- Connects a lathe's draw tube, male M60 x 2 and entering from the rear, to a chuck's plunger. It must turn in the plunger for setting, but move axially with it. Datum: the plunger's thrust face.
- Ahead of the datum: a bore 66 diameter, 7.5 deep. A fixed sleeve, 52 in the bore, comes within 8 mm of the datum; it can be unscrewed and taken out to the front.
- Behind it: a retaining nut with a recess 72 x 5, then a 66 bore to 14.5. A gap 38 wide across the middle interrupts the recess floor.
- A sprung 4 mm ball presses inward 9.5 behind the datum and must hold the setting in steps finer than 0.2 mm.
- With the sleeve out, a tube wrench reaches in from the front through a 56 bore; 45 mm bar must pass.
- 23.2 kN pull, lighter push; grease and some coolant.
- 600 a year.

The nut carries the full pull through a thin ring, so it is turned and threaded from quenched and tempered 42CrMo4 hollow bar.

- A collar, 71.8 mm by 4.9 mm, turns in the recess with 0.1 mm of end play. The gap leaves about five eighths of the seat, some 320 mm²: 23,200 / 320 = 72 MPa.
- The barrel is 65.8 mm across. Outside the thread its wall is 2.9 mm, about 550 mm² at the notches: 23,200 / 550 = 42 MPa.
- The thread is 15 mm long and ends in a 4 mm relief, so the threading tool can run out.
- A front lip, 5 mm thick with a 52 mm bore, takes the wrench in two 8 mm slots. They cut right through the lip into the relief. The wrench's lugs can't pass the 52 mm sleeve, so that comes out first; through the 56 mm bore they then reach just under (56 - 52) / 2 = 2 mm into each slot.
- Twelve notches are milled from the rear. One click moves the nut 2 / 12 = 0.17 mm along the tube.

CAD program (build123d, mm):

```python
"""Draw nut. Origin: the middle of the collar's front face."""

from build123d import *

THROUGH_D = 52
FREE_PLAY = 0.2
EDGE = 0.5
DRAW_M, DRAW_D, DRAW_NOSE, DRAW_TAIL, COLLAR_D, COLLAR_T = 60, 66, 7, 17, 72, 5
LIP_T, RUNOUT_W, RUNOUT_D, WRENCH_W, WRENCH_DEPTH = 5, 4, 60.5, 8, 5.5
FLUTES, FLUTE_D, FLUTE_DEPTH, FLUTE_L = 12, 5, 0.8, 10
FLUTE_FLOOR = (DRAW_D - FREE_PLAY) / 2 - FLUTE_DEPTH
DOWN = (Align.CENTER, Align.CENTER, Align.MAX)


def from_rear(z):
    return Location((0, 0, z), (180, 0, 0))


def end_edges(piece, end):
    """The edges of the front (-1) or rear (0) face."""
    return piece.faces().sort_by(Axis.Z)[end].edges()


with BuildPart() as nut:
    with Locations((0, 0, DRAW_NOSE)):
        Cylinder((DRAW_D - FREE_PLAY) / 2, DRAW_NOSE + DRAW_TAIL, align=DOWN)
    Cylinder((COLLAR_D - FREE_PLAY) / 2, COLLAR_T - FREE_PLAY / 2, align=DOWN)
    chamfer(nut.edges().filter_by(GeomType.CIRCLE).group_by(SortBy.RADIUS)[-1] + end_edges(nut, -1) + end_edges(nut, 0), EDGE)
    Hole(THROUGH_D / 2)
    with Locations((0, 0, DRAW_NOSE - LIP_T)):
        Cylinder(DRAW_M / 2, DRAW_D, align=DOWN, mode=Mode.SUBTRACT)
        Cylinder(RUNOUT_D / 2, RUNOUT_W, align=DOWN, mode=Mode.SUBTRACT)
    with Locations((0, 0, DRAW_NOSE)):
        Box(DRAW_D, WRENCH_W, WRENCH_DEPTH, align=DOWN, mode=Mode.SUBTRACT)
    with Locations(from_rear(-DRAW_TAIL)), PolarLocations(FLUTE_FLOOR + FLUTE_D / 2, FLUTES):
        Hole(FLUTE_D / 2, FLUTE_L)

result = nut.part
```
